This is the right-hand post of a reception robot's inner frame, standing between a foot plate whose top is 45 mm above the floor and the neck's seat at 1,195 mm, with a 30 mm square crossbar meeting its inner side at the top and a 30 mm rail meeting its front at 175 mm. Heights above the floor of what it carries are: screen bracket, M6 from the outer side, 975 and 1,040; shoulder plate, M6 from the outer side, 1,095 and 1,145; chest, M4 in front, 910 and 1,075; circuit board carrier, M4 in front, 958 and 1,056; back shell, M4 behind, 940; side shell, M4 outside, 925; waist cover, M5 from front to back, 850. Someone leaning on a corner of the screen bends it forward with up to 185 N m, and 40 are needed a year.

A straight post with neighbours on all four sides suits square tube: every face is a flat seat, and the ends need only a square cut. I saw 30 × 30 × 2 mm mild steel tube to 1,150 mm, drill it in a jig, weld it into the frame and powder-coat it.

M6 bolts would crush a hollow tube. At those four heights the inner wall is opened to 12.2 mm, so that a 12 mm spacer tube can be welded in. The chest's screws sit inside the front wall, and 9 mm holes in the rear wall let screw and driver in. The other M4 points get 6 mm holes in one wall for rivet nuts.

The weakest section is at 910 mm, where front and rear walls are both drilled. It keeps about 1,440 mm³, so 185 N m gives 128 MPa against a yield of 235.

The model, in CadQuery:

```python
"""Right upright."""

import cadquery as cq

WAIST_BOLT_Z = 850
PLATE_Z, PLATE_T, FOOT_T = 32, 8, 5
PLATE_TOP = PLATE_Z + PLATE_T
TUBE, TUBE_WALL, TUBE_R = 30, 2, 3
SPACER_D = 12
FRAME_TOP = 1195
SCREEN_BOLT_ZS = (975, 1040)
SHOULDER_BOLT_ZS = (1095, 1145)
CHEST_POST_ZS = (910, 1075)
BACK_POST_Z = 940
FLANK_POST_Z = 925
CARRIER_SCREW_ZS = (958, 1056)
METRIC = {3: (0.5, 2.5, 3.4), 4: (0.7, 3.3, 4.5), 5: (0.8, 4.2, 5.5), 6: (1, 5, 6.6), 8: (1.25, 6.8, 9), 10: (1.5, 8.5, 11)}

UPRIGHT_Z, RIVET_NUT_D, ACCESS_D, SPACER_HOLE = PLATE_TOP + FOOT_T, 6, 9, SPACER_D + 0.2


def bores(plane, zs, d, start, end):
    """Cylinders at the heights zs, along the normal of the plane, from start to end."""
    return (
        cq.Workplane(plane)
        .workplane(offset=start)
        .pushPoints([(0, z) for z in zs])
        .circle(d / 2)
        .extrude(end - start)
    )


def square_tube(start, end):
    inside = TUBE - 2 * TUBE_WALL
    outer = cq.Workplane("XY", origin=(0, 0, start)).rect(TUBE, TUBE).extrude(end - start).edges("|Z").fillet(TUBE_R)
    inner = cq.Workplane("XY", origin=(0, 0, start)).rect(inside, inside).extrude(end - start).edges("|Z").fillet(TUBE_R - TUBE_WALL)
    return outer.cut(inner)


result = (
    square_tube(UPRIGHT_Z, FRAME_TOP)
    # through both walls
    .cut(bores("YZ", SCREEN_BOLT_ZS + SHOULDER_BOLT_ZS, METRIC[6][2], -TUBE, TUBE))
    .cut(bores("XZ", CHEST_POST_ZS, METRIC[4][2], -TUBE, TUBE))
    .cut(bores("XZ", [WAIST_BOLT_Z], METRIC[5][2], -TUBE, TUBE))
    # rivet nuts: front, rear and -X walls
    .cut(bores("XZ", CARRIER_SCREW_ZS, RIVET_NUT_D, 0, TUBE))
    .cut(bores("XZ", [BACK_POST_Z], RIVET_NUT_D, -TUBE, 0))
    .cut(bores("YZ", [FLANK_POST_Z], RIVET_NUT_D, -TUBE, 0))
    # screw access in the rear wall, spacers in the +X wall
    .cut(bores("XZ", CHEST_POST_ZS, ACCESS_D, -TUBE, 0))
    .cut(bores("YZ", SCREEN_BOLT_ZS + SHOULDER_BOLT_ZS, SPACER_HOLE, 0, TUBE))
)
```
